- Holds two inductive sensors that tell a lift's controller when its moving plate is at the bottom and at the top.
- Datum: the fixed frame's top face, and the upright edge of the moving plate, which is 12 mm thick.
- The middle of that edge stands 86 mm above the frame when down and 136 mm when up. It can overrun by 3 mm each way.
- Sensors: M12 x 1, 28 mm long, flush, range 4 mm, each with a lock nut 15 across flats. They should look at the edge from about 2 mm.
- The frame has two M5 threads, 40 mm apart, 34 mm out from the edge, reached from above.
- No load but vibration and the pull of two thin cables.
- 200 a year, in a dry interior.

Both sensors watch the same edge, 50 mm apart in height, so one upright wall can hold them. A plain angle does this: S235, 4 mm thick, laser-cut, folded, tapped and zinc plated. It is 60 wide and 152 high, with a foot of 40.

The 4 mm wall gives an M12 x 1 thread four turns, and the lock nut secures it, so each sensor can be screwed to its distance. The wall stands 6 from the moving plate. With the sensors 4 through it, their faces are 2 from the edge, half their range, and the plate never touches steel.

The foot points away from the lift, where nothing moves past it. Its two 5.5 holes lie 28 from the wall's lift-side face and 20 either side of the sensors' line, so a key comes straight down past the lock nuts.

The part in OpenSCAD (millimetres):

```openscad
/* Limit bracket. z = 0 is the frame's top face, and y = 0 the wall's lift-side face: the moving plate's edge lies at y = 6, and the foot points to -y.
FRAME_TOP and MOVING_Z, the moving plate's underside when down, are heights above the floor. */

$fn = 96;

FRAME_TOP = 398;
WALL_T = 4;
STROKE = 50;
PLATE_T = 12;
MOVING_Z = 478;
CLEAR_5 = 5.5;
eps = 0.1;

function two(x, y = 0) = [[-x, y], [x, y]];

// Cylinders of diameter d, down along -z from each spot.
module holes(d, spots, depth) {
    for (s = spots)
        translate([s[0], s[1], -depth])
            cylinder(d = d, h = depth);
}

// A rectangle from the origin, with its corner there rounded.
module heel(size, r) {
    hull() {
        translate([r, r]) circle(r);
        translate([r, 0]) square([size[0] - r, size[1]]);
        translate([0, r]) square([size[0], size[1] - r]);
    }
}

// The heel lies along x; the foot points to +y. r is the inside radius of the bend.
module angle_bracket(width, foot, high, t, r) {
    rotate([90, 0, 90])
        linear_extrude(width, center = true)
            difference() {
                heel([foot, high], r + t);
                translate([t, t]) heel([foot, high], r);
            }
}

LIMIT_FOOT = two(20, -28);
LIMIT_HEIGHTS = [for (rise = [0, STROKE]) MOVING_Z + PLATE_T / 2 + rise - FRAME_TOP];

difference() {
    rotate([0, 0, 180])
        angle_bracket(60, 40, LIMIT_HEIGHTS[1] + 16, WALL_T, WALL_T);
    for (z = LIMIT_HEIGHTS)
        translate([0, eps, z])
            rotate([90, 0, 0])
                cylinder(d = 12, h = WALL_T + 2 * eps);
    translate([0, 0, WALL_T + eps])
        holes(CLEAR_5, LIMIT_FOOT, depth = WALL_T + 2 * eps);
}
```
